- Half of a hinged, hand-tightened clamp that closes a KF25 vacuum joint.
- Datum: the joint's axis and the middle plane between its flanges; the clamp splits along the x axis.
- Flanges: 40 mm outside, rims 3 mm thick, backs tapered 15° down to 28 mm tubes, faces held 3.9 mm apart by a ring with an O-ring.
- The other half hinges at x -34, y 0: a 6 mm thick tongue on a 4 mm pin.
- An M5 eye bolt swings at x 36, y -9: eye 10 mm across and 6 mm thick, on a 4 mm pin.
- A fixed ring lies 30 mm below the middle plane.
- Load: about 500 N from a finger-tight nut.
- Handled daily, wiped with solvent. 2,400 a year.

This half needs a tapered groove, two forked lugs and a skin that stands handling and solvent. I cast it in 304 by the lost-wax process, which gives all of that near size, then polish it. Only the pin holes are reamed, to 3.98 mm, so that the 4 mm pins stay put.

The ring is 56 mm outside and 16 mm high, with a 31.5 mm bore round the 28 mm tubes. Its groove has the flanges' 15° and is 0.02 mm a side closer than they stand, so it draws them together. Over the last 45° at each end it is 0.6 mm a side wider. Otherwise the ends would pinch first and keep the middle from seating.

The ring stops 1.5 mm short of the split, which leaves room to tighten. Slots of 6.4 mm take tongue and eye. The cheeks beside them are 4.8 mm thick, and 500 N presses a pin on them with 13 MPa.

The model, in CadQuery:

```python
"""Clamp body."""

import math
import cadquery as cq

KF_D = 40
KF_RIM = 3
KF_WEB = 3.9
KF_TAPER = 15
KF_SLOPE = math.tan(math.radians(KF_TAPER))
CLAMP_D, CLAMP_H, CLAMP_BORE, CLAMP_ROOT = 56, 16, 31.5, 45
CLAMP_HINGE = (-34, 0)
CLAMP_PIVOT = (36, -9)
CLAMP_SLOT = 6.4
CLAMP_PIN_FIT = 3.98
CLAMP_RELIEF = (14, 0.6)  # the groove's ends are so much wider, so that its middle bears first


def clamp_half():
    """Half the ring, without the web to its hinge."""
    ring = (
        cq.Workplane("XY", origin=(0, 0, -CLAMP_H / 2))
        .circle(CLAMP_D / 2)
        .circle(CLAMP_BORE / 2)
        .extrude(CLAMP_H)
        .edges(cq.selectors.RadiusNthSelector(-1))
        .fillet(2)
    )
    other_half = cq.Workplane("XY").box(
        2 * CLAMP_D, CLAMP_D, 2 * CLAMP_H, centered=(True, False, True)
    )
    return ring.cut(other_half.translate((0, -1.5, 0)))


def clamp_groove(reach, wider):
    bore, root = [
        (d / 2, KF_RIM + KF_WEB / 2 - 0.02 + wider + (KF_D - d) / 2 * KF_SLOPE)
        for d in (CLAMP_BORE - 1, CLAMP_ROOT)
    ]
    return (
        cq.Workplane("XZ")
        .polyline([bore, root, (root[0], -root[1]), (bore[0], -bore[1])])
        .close()
        .revolve(360, (0, 0), (0, 1))
        .edges(cq.selectors.RadiusNthSelector(-1))
        .fillet(1)
        .intersect(cq.Workplane("XY").box(2 * CLAMP_D, 2 * reach, 2 * CLAMP_H))
    )


drilled = True

h, (hx, _), (px, py) = CLAMP_H / 2, CLAMP_HINGE, CLAMP_PIVOT
base = cq.Workplane("XY", origin=(0, 0, -h))

hinge_web = (
    base.polyline([(hx - 5, 5), (hx - 5, -5), (-19, -18), (-24, -1.5), (hx + 5, -1.5), (hx + 5, 5)])
    .close()
    .extrude(CLAMP_H)
    .edges(cq.selectors.NearestToPointSelector((hx - 5, -5, 0)))
    .fillet(4)
    .edges("|Z and >Y")
    .fillet(4.9)
)
pivot_web = (
    base.polyline([(24, -3), (19, -18), (px + 6, py - 6), (px + 6, -3)])
    .close()
    .extrude(CLAMP_H)
    .edges("|Z and >X")
    .fillet(5)
)

result = (
    clamp_half()
    .union(hinge_web)
    .union(pivot_web)
    .cut(cq.Workplane("XY").box(13, 26, CLAMP_SLOT).translate((hx + 0.5, -7, 0)))
    .cut(cq.Workplane("XY").box(14, 20, CLAMP_SLOT).translate((px, -10, 0)))
    .cut(clamp_groove(CLAMP_D, 0))
    .cut(clamp_groove(*CLAMP_RELIEF))
)
if drilled:
    result = result.cut(
        base.pushPoints([CLAMP_HINGE, CLAMP_PIVOT]).circle(CLAMP_PIN_FIT / 2).extrude(CLAMP_H)
    )
```
